Inside the lower arm's elbow, a housing turns on two ball bearings and joins the belt pulley below to the forearm above. Heights are from the link's underside.

The steel bearings, 25 x 37 x 7, stand on a fixed post at 12 to 19 and 45.5 to 52.5. Their outer rings must stay tight by 0.01 mm up to 80 °C, and are preloaded against each other; a Ø28 sleeve spaces the inner rings. An outer ring's face begins at Ø33.2.

The pulley's top is at 25, with a Ø46 bore and six M4 threads on Ø61. A spacer, also of Ø46 bore, starts at 28, and the forearm's Ø46 bore runs from 50 to 53. Long screws draw all of them together. The post's foot ends at 11, and a fixed pulley's flange begins at 53.8.

Forearm, hand and wafer, about 3.5 kg at 0.3 m, tilt the housing with 10 N m. Vacuum; 300 a year.

Aluminium would be lighter, but over 60 K it outgrows a 37 mm bearing ring by 13e-6 x 37 x 60 = 0.03 mm, three times the press fit. The housing is therefore of 430 stainless, which grows nearly as the bearings do. It is turned from hollow bar, and both seats are ground.

The tube runs from 12 to 52.5, flush with the bearings' outer faces, and clears the foot below and the flange above. With their middles 33.5 apart, the bearings take the tilt as 10 / 0.0335 = 300 N each.

Between the seats, a land of Ø34 gives each outer ring a shoulder without touching the inner one. The land is 26.5 long and sets the outer rings' spacing, against which the sleeve gives the preload.

The outside, Ø45.98, centres pulley, spacer and forearm on one axis. A Ø70 flange, 3 thick, fills the space between pulley and spacer, and six clearance holes let the long screws clamp it there. At the seats the wall is 4.5.

The part in OpenSCAD (millimetres):

```openscad
// Lower elbow housing.

$fn = 180;
eps = 0.01;

CLOSE = 0.02;
PRESS = 0.01;  // how tight the bearing ring sits: M5
LEAD_IN = 0.5;  // chamfers of seats and spigots
EDGE = 0.3;  // of short or thin ones, and of edges that a hand meets
SHORT_RELIEF = 1;  // groove at a ground shoulder: wide at a short seat
RELIEF_D = 0.6;  // and off the diameter
CLEAR_4 = 4.5;

// Bearing 6805
BORE = 25;
OUTSIDE = 37;
WIDTH = 7;

LINK_Z = [801, 821];
FOREARM_Z = [851, 893];
LINK_T = 27;
SPACER_GAP = 1;
LINK_FLOOR = 6;
POST_FOOT_T = 5;
ELBOW_SEAT = OUTSIDE - PRESS;
ELBOW_BEARING_Z = LINK_FLOOR + POST_FOOT_T + 1;
NECK_D = 70;
ELBOW_TUBE_D = 46;
ELBOW_FLANGE_T = 3;
ELBOW_BOLTS = [for (a = [30:60:330]) 61 / 2 * [cos(a), sin(a)]];
SPACER_Z = LINK_T + SPACER_GAP;
NECK_TOP = SPACER_Z - ELBOW_FLANGE_T;
ELBOW_TOP = 2.5;

k = 0;

low = ELBOW_BEARING_Z;
top = FOREARM_Z[k] - LINK_Z[k] + ELBOW_TOP;
rim = ELBOW_TUBE_D - CLOSE;
lip = OUTSIDE - round((OUTSIDE - BORE) * 0.28);  // touches the outer ring only
lower = low + WIDTH;
upper = top - WIDTH;

function toward(tip, other, d) = tip + (other - tip) / norm(other - tip) * d;

// Half the section of a turned piece, from diameters and heights; a third number chamfers that corner.
module profile(points) {
    n = len(points);
    tips = [for (p = points) [p[0] / 2, p[1]]];
    polygon([
        for (i = [0:n - 1])
            each len(points[i]) > 2
                ? [for (j = [i + n - 1, i + 1]) toward(tips[i], tips[j % n], points[i][2])]
                : [tips[i]]
    ]);
}

// Section of the groove in which the grinding wheel runs out, upward from z.
module relief(diameter, z, wide) {
    translate([(diameter - RELIEF_D) / 2, z])
        square([RELIEF_D, wide]);
}

module drill(points, z, diameter, depth) {
    for (p = points)
        translate([p[0], p[1], z - depth - eps])
            cylinder(d = diameter, h = depth + 2 * eps);
}

difference() {
    rotate_extrude()
        difference() {
            profile([
                [ELBOW_SEAT, low, LEAD_IN],
                [rim, low, LEAD_IN],
                [rim, NECK_TOP],
                [NECK_D, NECK_TOP, EDGE],
                [NECK_D, SPACER_Z, EDGE],
                [rim, SPACER_Z],
                [rim, top, EDGE],
                [ELBOW_SEAT, top, LEAD_IN],
                [ELBOW_SEAT, upper],
                [lip, upper],
                [lip, lower],
                [ELBOW_SEAT, lower]
            ]);
            relief(ELBOW_SEAT, upper, SHORT_RELIEF);
            relief(ELBOW_SEAT, lower - SHORT_RELIEF, SHORT_RELIEF);
        }
    drill(ELBOW_BOLTS, SPACER_Z, CLEAR_4, ELBOW_FLANGE_T);
}
```
